Two limit switches on a crawler's lifting lever sense when its cleaning head is about to leave the floor. Each has an M12 x 1 barrel, 36 mm long, and a lock nut 17 mm across flats, and needs a holder on the lever: 80 a year. The barrel's axis stands 15 mm out from the lever plate's face, and a moving arm plate passes 32 mm out from that face. The switch looks at a 20 mm bar whose axis is 14.5 mm from the barrel's end; the bar comes up to 3 mm nearer. The switch point must be adjustable. Only the plunger's few newtons and stray knocks load the holder, in spray.

The loads are small, so a flat lug welded by its edge to the lever plate is enough. It is laser-cut from 6 mm 304, which welds well and stands the spray.

The hole is tapped M12 x 1, which gives six turns of thread. Turning the barrel moves the switch point by 1 mm a turn, and the lock nut holds it. A plain hole would need a second nut on the bar's side.

The free end is a half circle of 11 mm radius round the thread. That leaves 5 mm of metal and carries the 17 mm nut. The lug reaches 26 mm from the lever plate and so stays 6 mm clear of the arm. Its root is the full 22 mm wide for the weld.

The model, in build123d:

```python
"""Switch lug. It stands out from a lever plate, with the limit switch's axis at the origin."""

from build123d import *

PLATE = 6
LIMIT_X = 35
LIMIT_D = 12
LIMIT_LUG_W = 22
FORK_IN = 14
CUT = Mode.SUBTRACT


def holes(d, points):
    """Round holes in the sketch at hand."""
    with Locations(*points):
        Circle(d / 2, mode=CUT)


with BuildPart() as lug:
    with BuildSketch():
        Circle(LIMIT_LUG_W / 2)
        Rectangle(LIMIT_X - FORK_IN - PLATE, LIMIT_LUG_W, align=(Align.MAX, Align.CENTER))
        holes(LIMIT_D, [(0, 0)])
    extrude(amount=PLATE)

result = lug.part
```
